A robot's cast aluminium shoulder is open on one side, to reach its drive and wiring. This part closes it and shares its load. Datum: x from the middle of the bending joint's 1 mm gap, along its axis; z from that axis towards the neck.

- The opening's edge lies at x = 25, about 160 mm wide with a waist of about 126 near z = 70, and ends at a wall at z = 148.
- The edge has M4 threads, 8 mm deep, at (y, z) = (±68, 0), (±62, 100), (±66, 140), (0, −68). Dowels of 6 mm stand 6 mm proud at (±63, 38), (±67, 120).
- Inside, the drive is 121 mm across to x = 29, 105 to x = 62, 84 to x = 90, then a 62 mm board to x = 96 with wires behind.
- The outside continues the shoulder's curves, within x = 135.
- Each screw place sees about 0.45 kN along the seam.
- A 6 mm filter disc lets the inside breathe.
- Scuffs must buff out. 200 a year.

The part must match the shoulder's curves and colour, and at 200 a year a die would not pay. It is sand cast in A356 with a 3.5 mm wall, machined where it fits and polished.

Load crosses the seam by friction, so the seam stays dry. An M4 at 3.5 N m clamps with about 3.5/(0.2 × 0.004) = 4.4 kN. At a friction of 0.2 that holds 0.87 kN, against 0.45 needed. The dowels back it up. On one side they enter round holes, on the other slots, which take up errors in spacing across the opening. Along z the two pairs stand 82 mm apart, and with only 0.02 mm of play at both the cover could bind. So the pair at z = 38 locates it, in a hole and a slot 6.02 mm wide, and those at z = 120 are 6.1 mm wide. They take up 0.05 mm either way, and the dowels there back the friction only after a slip of up to 0.1 mm.

Seven screws sit in 8 mm counterbores, with 7 mm of metal under their heads. Where a counterbore runs out through the curved skin, a notch removes any lip thinner than 1.5 mm.

The cast screw bosses come within 1 mm of the drive, so the inside is bored to 125 mm as far as x = 31. The end stops 0.2 mm short of the shoulder's wall, and the vent hole lies near it.

The part in CadQuery (millimetres):

```python
"""Shoulder cover."""

import math
import cadquery as cq

SEAM = 1  # gap between two links
CLEAR = 4.5
SINK = 8  # counterbores
SLIP = 0.02
PILOT, LINK_FLANGE, GEAR_DEPTH = 121, 12, 32.5  # the pitch drive
HOUSING_FLANGE = 7.5
SEAT = HOUSING_FLANGE - SEAM / 2  # the reducer's flange seats this far past the seam
SLOT_PLAY = 2
PAIR_PLAY = 0.1  # on the diameter of the second pair of dowels; the first pair locates the cover
SHOULDER_ROWS = (
    (-4, 80, -4, -80, 80, 0.5, 1), (1, 80, 22, -81, 80, 0.5, 1), (4, 81, 49, -78, 80, 0.5, 1), (5, 82, 77, -66, 79, 0.48, 1),
    (6, 84, 101, -43, 78, 0.46, 1), (6, 86, 117, -11, 77, 0.44, 1.05), (5, 88, 120, 24, 76, 0.42, 1.1), (2, 92, 111, 58, 75, 0.4, 1.3),
    (-9, 101, 93, 88, 75, 0.38, 1.45), (-30, 117, 83, 114, 77, 0.38, 1.5), (-55, 134, 80, 136, 79, 0.43, 1.25), (-76, 149, 80, 154, 80, 0.49, 1.04),
    (-80, 170, 80, 175, 80, 0.5, 1), (-80, 201, 80, 201, 80, 0.5, 1))
AROUND, ALONG = 24, 39  # steps round half a section; steps along a link
COVER_WALL = 3.5
CUT_GAP = 2  # between a drive and a machined face
CROWN = 0.04  # a slight bulge on a section's flat side, which lets it draw from the sand
SPLIT, COVER_END = 25, 148
SCREWS = ((68, 0), (62, 100), (66, 140))
DOWELS = ((63, 38), (67, 120))
COVER_GAP = 0.2
COVER_DOWEL = 6
DOWEL_DEPTH = 6.5
COVER_SCREW = 14  # half of it lies in the cover
RELIEF_W, LIP = 6.35, 1.5  # a notch takes off the thin lip where a counterbore runs out
VENT_D = 6
VENT_DROP = 26


def section_points(row):
    """Half a section, from its inner end over +y to its outer end: an ellipse whose inner side is pressed flat, with a slight crown."""
    ix, iz, ox, oz, half, mid, flat = row
    points = []
    for k in range(AROUND + 1):
        c, s = math.cos(math.pi * k / AROUND), math.sin(math.pi * k / AROUND)
        u = flat * c
        f = mid * (1 - u / (1 + u ** 4 * (1 - flat ** -4)) ** 0.25) if c > 0 else mid - (1 - mid) * c
        f += CROWN * (flat - 1) * s * max(c, 0)
        points.append(cq.Vector(ix + (ox - ix) * f, half * s, iz + (oz - iz) * f))
    return points


def faired(rows, t):
    """The row at t, from 0 at the first to 1 at the last, on the fair curves that the rows steer."""
    rows = [[2 * a - b for a, b in zip(rows[0], rows[1])], *rows, [2 * a - b for a, b in zip(rows[-1], rows[-2])]]
    k = min(int(t * (len(rows) - 3)), len(rows) - 4)
    u = t * (len(rows) - 3) - k
    weights = ((1 - u) ** 3, 3 * u ** 3 - 6 * u * u + 4, -3 * u ** 3 + 3 * u * u + 3 * u + 1, u ** 3)
    return [sum(w * v for w, v in zip(weights, column)) / 6 for column in zip(*rows[k:k + 4])]


def net(rows, wall=0):
    """Points on a link's skin, or wall inside it, section by section."""
    out = []
    for i in range(ALONG + 1):
        before, ring, after = (section_points(faired(rows, min(max(i / ALONG + step, 0), 1))) for step in (-0.01, 0, 0.01))
        across = [cq.Vector(0, 1, 0), *(b - a for a, b in zip(ring, ring[2:])), cq.Vector(0, -1, 0)]
        along = [cq.Vector(1, 0, 0) if i == 0 else cq.Vector(0, 0, 1) if i == ALONG else b - a for a, b in zip(before, after)]
        out.append([p - u.cross(v).normalized() * wall for p, u, v in zip(ring, along, across)])
    return out


def skin(rows, wall=0):
    """A link as one smooth solid through its sections; with wall, the room inside it."""
    flank = cq.Face.makeSplineApprox(net(rows, wall), tol=0.03, minDeg=3)
    flanks = [flank, flank.mirror("XZ")]
    rims = [e for f in flanks for e in f.Edges() if e.BoundingBox().ylen > 1]
    ends = [cq.Face.makeFromWires(cq.Wire.assembleEdges([e for e in rims if (e.BoundingBox().xlen < 1) == upright]))
            for upright in (True, False)]
    return cq.Solid.makeSolid(cq.Shell.makeShell(flanks + ends))


def outward(y):
    return cq.Vector(0, math.copysign(1, y), 0) if y else cq.Vector(0, 0, -1)


def relief_floor(body, y, z):
    """How far out along x the lip beside a cover's screw is still thick enough."""
    start = cq.Vector(0, y, z) + outward(y) * (SINK / 2 + LIP)
    lip = cq.Edge.makeLine(start, start + cq.Vector(300, 0, 0)).intersect(body)
    return max([SPLIT + COVER_SCREW / 2] + [math.floor(v.X) for v in lip.Vertices()])


def bosses(spots, radius, start, end):
    """Bosses along x, each with a web out to the wall."""
    part = cq.Workplane("YZ", origin=(start, 0, 0))
    for y, z in spots:
        way = outward(y)
        part = part.moveTo(y + 12 * way.y, z + 12 * way.z).slot2D(24 + 2 * radius, 2 * radius, 0 if y else 90)
    return part.extrude(end - start)


# (y, z) of the cover's screws: pairs along the seam, and one at the far end
cover_screws = [(way * y, z) for y, z in SCREWS for way in (1, -1)] + [(0, -SCREWS[0][0])]
cover_dowels = [(way * y, z) for y, z in DOWELS for way in (1, -1)]

# Screw and dowel bosses, through the seam between a link and its cover
boss_start = LINK_FLANGE - 1
outside = skin(SHOULDER_ROWS)
cover_room = (
    cq.Workplane(obj=skin(SHOULDER_ROWS, COVER_WALL))
    .cut(bosses(cover_screws, SINK / 2 + 2.5, boss_start, 130))
    .cut(bosses(cover_dowels, COVER_DOWEL, boss_start, SPLIT + DOWEL_DEPTH + 5))
)

half = COVER_SCREW / 2
opening = cq.Workplane("XY").box(200, 200, 300, centered=(False, True, False)).translate((SPLIT, 0, COVER_END - COVER_GAP - 300))
cover = cq.Workplane(obj=outside).cut(cover_room).intersect(opening)

cover = (
    cover.copyWorkplane(cq.Workplane("YZ", origin=(130, 0, 0)))
    .pushPoints(cover_screws)
    .cboreHole(CLEAR, SINK, 130 - SPLIT - half)
)
for y, z in cover_screws:
    origin = cq.Vector(relief_floor(outside, y, z), y, z) + outward(y) * 8
    cover = cover.cut(cq.Workplane(cq.Plane(origin, outward(y), (1, 0, 0))).rect(16, RELIEF_W).extrude(60))

# For each two dowels in a line along the part's y: the slot takes up the error in their distance.
# The second pair's play takes up the error between the pairs.
seam = cq.Workplane("YZ", origin=(SPLIT, 0, 0))
for n, (y, z) in enumerate(cover_dowels):
    width = COVER_DOWEL + (SLIP if n < 2 else PAIR_PLAY)
    spot = seam.moveTo(y, z)
    hole = spot.slot2D(SLOT_PLAY + width, width) if n % 2 else spot.circle(width / 2)
    cover = cover.cut(hole.extrude(DOWEL_DEPTH))
    seam = cq.Workplane("YZ", origin=(SPLIT, 0, 0))

# The bore that is cut round the pitch drive where the casting would come too near it
clearing_start, clearing_end = LINK_FLANGE + SEAM, GEAR_DEPTH - SEAT + 3.5 + CUT_GAP
cover = cover.cut(
    cq.Workplane("YZ", origin=(clearing_start, 0, 0)).circle(PILOT / 2 + CUT_GAP).extrude(clearing_end - clearing_start)
)
cover = cover.cut(cq.Workplane("YZ", origin=(SPLIT, 0, COVER_END - VENT_DROP)).circle(VENT_D / 2).extrude(100))

result = cover
```
